This is the upper lug for a side stabilising arm; the floor plate, 52 below it, is the lower one. Datum: the middle of the front axle, x rearward, y outward.

The arm turns on an upright 25 pin at x 340, y 428. Its foot, 370 from the pin, pushes up with 8 kN when the arm stands 80 degrees out from straight back. For travel it folds to 0 degrees. A 12 pin, 50 from the hinge, fixes it at either heading. Two 20 mm posts, also at 50, stand at -44 and 124 degrees and end its swing.

The chassis offers a girder face at y 75, an upright web below at x 335 to 345 out to y 375, and a short gusset on the floor plate at x 228 to 288, y 400 to 410. A bulkhead ends the room at x 228. The front tyre's back is at x 200. Outdoor use; 240 a year.

The foot's lift tries to tip the arm, and the hinge pin turns that into a push and a pull in the two lugs. Their middles are 62 apart, so each sees 8 kN x 370 / 62 = 48 kN in its own plane. That is the direction in which a flat plate is strong, so a 10 mm laser-cut S355 plate will do. The pin's hole bears 48 kN / (25 x 10) = 190 MPa.

The 8 kN itself pushes the lug upward, which is its weak way. The arm bears on the rim, 120 beyond the end of the web, where the plate is 175 wide. Alone it would see 8 kN x 120 / (175 x 10² / 6) = 330 MPa, too near the 355 at which it yields. The two posts tie it to the floor plate, which takes about half and leaves some 165 MPa, so their welds must be sound in both plates.

The plate runs straight in to the girder, where it is 90 wide. There the foot's lift has a lever of 717, so the plate sees 8 kN x 717 / (62 x 90 x 10) = 103 MPa. A second limb goes forward over the gusset, which ties it to the floor plate and so steadies the lug sideways. It stops 28 short of the tyre.

Round the hinge the edge has a radius of 68, which leaves almost 12 outside the 12.5 lock holes. The posts sit in 20.4 holes and are welded. The hinge bore is reamed in line with the floor's after welding, since weld pull would otherwise bind the pin. A hole cut at the finished 25 would leave the reamer nothing to cut, so this one is cut at 24. The floor plate's designer is asked to cut the hinge holes of the lower lugs at 24 too.

CAD program (FreeCAD, mm):

```python
"""Side hinge plate. The upper lug of a side outrigger, which runs in to the spine and forward to the bulkhead."""

from math import asin, atan2, cos, degrees, dist, radians, sin

import FreeCAD as App
import Part
from FreeCAD import Vector

WELD_PLAY = 0.4  # of a boss or post in the hole that it is welded into
BODY_HALF = 380
SPINE_Y = 60
SPINE_T = 15
ARM = 50
HINGE_T = 10
HINGE_R = 68
HINGE_PIN = 25
REAMING = 1  # left in the hinge hole, which is reamed to 25 in line with the floor's after welding
LOCK_R = 50
LOCK_HOLE = 12.5
POST_D = 20
POST_ANGLE = degrees(asin((ARM + POST_D) / 2 / LOCK_R))
SIDE_HINGE = (340, 428), (0, 80)
LUG_FRONT = (236, 412)


def polar(radius, angle, about=(0, 0)):
    return about[0] + radius * cos(radians(angle)), about[1] + radius * sin(radians(angle))


def bearing_to(a, b):
    """The heading from a to b, in degrees."""
    return degrees(atan2(b[1] - a[1], b[0] - a[0]))


def lock_holes(hinge):
    return [polar(LOCK_R, heading, hinge[0]) for heading in hinge[1]]


def stop_posts(hinge):
    """The two posts that end an arm's swing."""
    return [polar(LOCK_R, min(hinge[1]) - POST_ANGLE, hinge[0]), polar(LOCK_R, max(hinge[1]) + POST_ANGLE, hinge[0])]


def belted(*wheels):
    """A face like a belt laid counter-clockwise round circles (x, y, radius); a radius of 0 is a corner."""
    headings = [
        bearing_to(a, b) + degrees(asin((a[2] - b[2]) / dist(a[:2], b[:2])))
        for a, b in zip(wheels, (*wheels[1:], wheels[0]))
    ]
    runs = []
    for wheel, before, after in zip(wheels, (headings[-1], *headings), headings):
        turn = (after - before) % 360
        runs.append([Vector(*polar(wheel[2], before + part * turn - 90, wheel)) for part in (0, 0.5, 1)])
    return closed(runs)


def closed(runs):
    """The face inside arcs (start, middle, end) with straight lines between them."""
    edges = []
    for (start, middle, end), following in zip(runs, (*runs[1:], runs[0])):
        if (end - start).Length > 1e-6:
            edges.append(Part.Arc(start, middle, end).toShape())
        if (following[0] - end).Length > 1e-6:
            edges.append(Part.LineSegment(end, following[0]).toShape())
    return Part.Face(Part.Wire(edges))


def pierce(plate, diameter, points):
    """The plate with round holes through it."""
    return plate.cut([Part.makeCylinder(diameter / 2, HINGE_T, Vector(*point)) for point in points])


x, y = SIDE_HINGE[0]
plate = belted((x - 45, SPINE_Y + SPINE_T, 0), (x + 45, SPINE_Y + SPINE_T, 0), (x, y, HINGE_R), (*LUG_FRONT, 8), (LUG_FRONT[0] + 2, BODY_HALF - 30, 8)).extrude(Vector(0, 0, HINGE_T))
plate = pierce(plate, HINGE_PIN - REAMING, [(x, y)])
plate = pierce(plate, LOCK_HOLE, lock_holes(SIDE_HINGE))
plate = pierce(plate, POST_D + WELD_PLAY, stop_posts(SIDE_HINGE))

result = plate
Part.show(result)
```
